The left shoulder strap of a lifting-aid harness is webbing 56 mm wide, and needs padding on the side toward the wearer. Measured from where the strap enters the back pad, the strap is 571 mm long; the first 30 mm is taken up by a sewn connector and the pad's own edge, and beyond that the strap turns over the shoulder on radii down to about 70 mm. It pulls 87 N in a normal stoop and 210 N at worst, over work clothes and often damp, and 300 are wanted each year.

At 87 N the strap presses on the shoulder with up to 87 / (0.07 x 0.056) = 22 kPa, so the padding must soften its edges and even out the pressure. I choose fabric-faced EVA foam, 3 mm thick: it bends round the 70 mm radius, and the facing stands rubbing on clothes.

The foam is as wide as the webbing, 56 mm, so that one edge tape can close over both. It begins 33 mm from the pad, clear of the connector and of the pad's edge, where foam would only build up thickness. From there it runs to the strap's front end, which makes it 538 mm long.

The result is a plain rectangle of even thickness, cut on a steel-rule die.

CAD program (FreeCAD, mm):

```python
"""Left shoulder foam."""

import math
import FreeCAD as App
import Part
from FreeCAD import Vector

LEFT = -1
CLOTH_T = 1  # cloth, narrow webbing and heavy tape
SHELL_T = 0.5  # the face of the back, its mesh and its yoke
WEBBING_T = 1.5  # wide webbing
TAPE_T = 0.5  # light binding tape
PAD_Y, PAD_Z, PAD_LEAN = -97, 580, 4
PAD_LINING_T, PAD_FOAM_T = 3, 6  # spacer knit and EVA
WING_TIP, WING_LOW, WING_HIGH = 374, -14, 48
WAIST_BENDS = [(88, 75, 62), (25, 80, 80)]  # straight, angle, radius
PAD_FACE_Z = CLOTH_T + PAD_LINING_T + PAD_FOAM_T
PAD_MESH_Z = PAD_FACE_Z + SHELL_T
PAD_TRIM_Z = PAD_MESH_Z + SHELL_T
PAD_TOP_Z = PAD_TRIM_Z + CLOTH_T
SHOULDER_W, SHOULDER_L = 56, 571
SHOULDER_X, SHOULDER_Y, SHOULDER_ANGLE = 51, 266, 27
SHOULDER_FOAM_T, SHOULDER_FOAM_FROM = 3, 33  # the padding begins beyond the anchor tab and the pad's edge
SHOULDER_BENDS = [(45, 26, 224, 20), (10, 41, 104, 14), (15, 95, 69.5, 7)]  # straight, angle, radius, skew
CHEST_R = 110
CHEST_FROM, CHEST_LEAN = 85, 9  # the chest rises from the belt's plane
SHOULDER_OVER = WEBBING_T / 2 + TAPE_T  # from the middle of the webbing to the strap's two faces
SHOULDER_UNDER = SHOULDER_OVER + SHOULDER_FOAM_T

X_AXIS, Y_AXIS, Z_AXIS = Vector(1, 0, 0), Vector(0, 1, 0), Vector(0, 0, 1)


def pos(x=0, y=0, z=0):
    return App.Placement(Vector(x, y, z), App.Rotation())


def rot(axis, angle):
    return App.Placement(Vector(0, 0, 0), App.Rotation(axis, angle))


class Fold:
    """A bend of a flat: it starts at the Y axis of line and turns by angle, positive toward the flat's top."""

    def __init__(self, line, angle, radius, before):
        self.line, self.angle, self.radius, self.before = line, angle, radius, before
        self.width = math.radians(abs(angle)) * radius
        self.rise = math.copysign(radius, angle)

    def crossing(self, depth, y):
        """The point of the flat at that y, so deep into the bend."""
        ahead = self.line.Rotation.multVec(X_AXIS)
        return Vector(self.line.Base.x + (depth - y * ahead.y) / ahead.x, y, 0)

    def carry(self, depth):
        """What takes the flat at that depth to its place."""
        turn = pos(z=self.rise) * rot(Y_AXIS, -self.angle * depth / self.width) * pos(-depth, 0, -self.rise)
        return self.before * self.line * turn * self.line.inverse()


class Course:
    """How a flat lies when worn: on frame up to its first fold, then from fold to fold along +X (way 1) or -X (way -1)."""

    def __init__(self, frame, way=1):
        self.frame, self.way, self.folds, self.reach, self.last = frame, way, [], 0, App.Placement()

    def ahead(self, run):
        return pos(self.way * (self.reach + run)) * rot(Z_AXIS, 90 - 90 * self.way)

    def bend(self, run, angle, radius, skew=0):
        """Straight on by run, then a bend whose line stands skew to the strap."""
        fold = Fold(self.ahead(run) * rot(Z_AXIS, skew), angle, radius, self.last)
        self.folds.append(fold)
        self.reach += run + fold.width / math.cos(math.radians(skew))
        self.last = fold.carry(fold.width)
        return self

    def onto(self, face, radius):
        """Straight on, then the bend that lays the strap on the XY plane of face."""
        goal = (self.frame * self.last * self.ahead(0)).inverse() * face
        normal = goal.Rotation.multVec(Z_AXIS)
        if normal.z < 0:
            normal = normal * -1
        angle, skew = math.copysign(math.acos(normal.z), -normal.x), math.atan(normal.y / normal.x)
        run = normal.dot(goal.Base) / normal.x - radius * math.tan(abs(angle) / 2) / math.cos(skew)
        return self.bend(run, math.degrees(angle), radius, math.degrees(skew))

    def at(self, along):
        """The frame on the strap's middle line, so far along the course."""
        spot, carry = pos(self.way * along), App.Placement()
        for fold in self.folds:
            depth = (fold.line.inverse() * spot).Base.x
            if depth > 0:
                carry = fold.carry(min(depth, fold.width))
        return self.frame * carry * spot


def straight(near, far, thickness, floor, place):
    """A flat length of the strip between two edges, carried to its place."""
    corners = [near[0], far[0], far[1], near[1], near[0]]
    outline = Part.makePolygon([place.multVec(p + Vector(0, 0, floor)) for p in corners])
    return Part.Face(outline).extrude(place.Rotation.multVec(Vector(0, 0, thickness)))


def bent(fold, width, thickness, floor):
    """What lies within a fold, bent: a loft through its sections."""
    count = 4 + round(fold.width / 8)
    sections = []
    for k in range(count + 1):
        depth = fold.width * k / count
        place = fold.carry(depth)
        right, left = fold.crossing(depth, -width / 2), fold.crossing(depth, width / 2)
        low, high = Vector(0, 0, floor), Vector(0, 0, floor + thickness)
        corners = [right + low, left + low, left + high, right + high, right + low]
        sections.append(Part.makePolygon([place.multVec(p) for p in corners]))
    return Part.makeLoft(sections, True, False)


def worn(start, end, width, thickness, floor, course):
    """A length of webbing along X, on floor, laid along its course."""
    sides = (-width / 2, width / 2)
    edge, laid = [Vector(start, y, 0) for y in sides], []
    for fold in course.folds:
        laid.append(straight(edge, [fold.crossing(0, y) for y in sides], thickness, floor, fold.before))
        laid.append(bent(fold, width, thickness, floor))
        edge = [fold.crossing(fold.width, y) for y in sides]
    laid.append(straight(edge, [Vector(end, y, 0) for y in sides], thickness, floor, course.last))
    return laid[0].multiFuse(laid[1:], 1e-3)


PAD = pos(0, PAD_Y, PAD_Z) * rot(X_AXIS, 90 + PAD_LEAN)
BELT_Y = (WING_LOW + WING_HIGH) / 2


def wing_course(side):
    course = Course(PAD, side)
    for run, angle, radius in WAIST_BENDS:
        course.bend(run, -angle, radius)
    return course


def on_wing(side, from_tip):
    """The frame on the straight front of a belt wing, on top of its binding."""
    return wing_course(side).at(WING_TIP - from_tip) * pos(0, BELT_Y, PAD_TOP_Z)


def shoulder_root(side):
    """In the pad's flat, where a shoulder strap goes in under the yoke trim; X runs up the strap."""
    return pos(side * SHOULDER_X, SHOULDER_Y) * rot(Z_AXIS, 90 - side * SHOULDER_ANGLE)


def shoulder_course(side):
    course = Course(PAD * shoulder_root(side) * pos(z=PAD_TOP_Z + SHOULDER_OVER))
    for run, angle, radius, skew in SHOULDER_BENDS:
        course.bend(run, -angle, radius, side * skew)
    chest = on_wing(side, 0) * pos(0, CHEST_FROM - BELT_Y, -PAD_TOP_Z) * rot(X_AXIS, CHEST_LEAN)
    return course.onto(chest * pos(z=SHOULDER_UNDER), CHEST_R + SHOULDER_UNDER)


side = LEFT

result = worn(SHOULDER_FOAM_FROM, SHOULDER_L, SHOULDER_W, SHOULDER_FOAM_T, TAPE_T - SHOULDER_UNDER, shoulder_course(side))
Part.show(result)
```
